- Needed: 160 a year, for slow bell cranks that push locking bolts.
- Datum: the pivot axis, with X along the arm that a link works.
- Hub: 36 mm steel bar with a groove 10.4 mm wide, cut to a flat at X = 13. The plate becomes one with it. A gear sector on the hub brings in the second crank's torque, half of the drive pin's load, when this crank's bolt alone jams.
- Link pin: 12 mm, at X = 84, pressed in from below.
- Drive pin: 12 mm, 92 mm from the pivot at 97 degrees from X, pressed in from above.
- Loads in a stall: 1.9 kN at the link pin, 3.35 kN square to the arm at the drive pin.
- The drive arm swings inside a tube whose wall is 105 mm from the pivot.
- A second crank's arm crosses 4 mm below the plate.

Two arms in one flat plate pass the link's force straight to the drive pin. It is laser-cut from 10 mm S355, which enters the 10.4 mm groove and welds to the hub.

The notch for the hub is open at the back. The plate slides on along X until its edge meets the flat, and that sets its angle. Both pin holes are cut small and reamed once the crank is welded, so heat does not shift them. Each has a 0.5 mm lead-in on the side where its pin enters.

The drive arm is the loaded one. A 60 mm radius fills the corner between the arms and fades out along it. Some 50 mm from the pivot the arm is about 30 mm wide, and 3,350 × 42 / (10 × 30² / 6) gives 94 MPa. Its end stops 10 mm beyond the pin, with 8 mm corner radii, and passes the tube's wall with 2.9 mm to spare.

The model, in OpenSCAD:

```openscad
// Crank plate.

$fn = 96;

PLATE_THICK = 10;
ARM = 84;
ARM_ROOT_W = 30;
ARM_END_R = 14;
GUSSET_R = 60;
DRIVE_ARM = 92;
DRIVE_LEAD = 7;  // it leads a right angle by so many degrees, for more thrust as the bolt goes home
DRIVE_END = 10;  // the end passes the tube's wall 2.9 clear
DRIVE_END_W = 26;
DRIVE_END_R = 8;
HUB_D = 36;
HUB_FLAT = 13;
HUB_FIT = 0.2;
PIN_D = 12;
LEAD_IN = 0.5;
eps = 0.01;

function polar(radius, angle, about = [0, 0]) = about + radius * [cos(angle), sin(angle)];

// Open to the back: the piece slides onto its hub until the flats meet.
module hub_notch() {
    radius = (HUB_D + HUB_FIT) / 2;
    difference() {
        hull()
            for (x = [-HUB_D, 0])
                translate([x, 0])
                    circle(radius);
        translate([HUB_FLAT, -HUB_D])
            square([HUB_D, 2 * HUB_D]);
    }
}

DRIVE_ANGLE = 90 + DRIVE_LEAD;
DRIVE_HOLE = polar(DRIVE_ARM, DRIVE_ANGLE);

root = ARM_ROOT_W / 2;
crotch = polar(root / sin(DRIVE_ANGLE / 2), DRIVE_ANGLE / 2);
end = [for (s = [-1, 1]) polar(DRIVE_END_W / 2, DRIVE_ANGLE + s * 90, polar(DRIVE_ARM + DRIVE_END, DRIVE_ANGLE))];

module outline() {
    difference() {
        // round the drive end's corners
        offset(r = DRIVE_END_R) offset(delta = -DRIVE_END_R) {
            // round the crotch
            offset(r = -GUSSET_R, $fn = 360) offset(delta = GUSSET_R)
                polygon([
                    [0, -root], [ARM, -ARM_END_R], [ARM, ARM_END_R], crotch,
                    end[0], end[1], polar(root, DRIVE_ANGLE + 90)
                ]);
            translate([ARM, 0])
                circle(ARM_END_R);
        }
        hub_notch();
    }
}

// Pin hole with its lead-in at z = 0.
module pin_hole() {
    translate([0, 0, -eps]) {
        cylinder(h = PLATE_THICK + 2 * eps, d = PIN_D);
        cylinder(h = LEAD_IN + eps, r1 = PIN_D / 2 + LEAD_IN + eps, r2 = PIN_D / 2);
    }
}

difference() {
    linear_extrude(PLATE_THICK)
        outline();

    // the two pins go in from opposite faces
    translate([ARM, 0, 0])
        pin_hole();
    translate([DRIVE_HOLE[0], DRIVE_HOLE[1], PLATE_THICK])
        mirror([0, 0, 1])
            pin_hole();
}
```
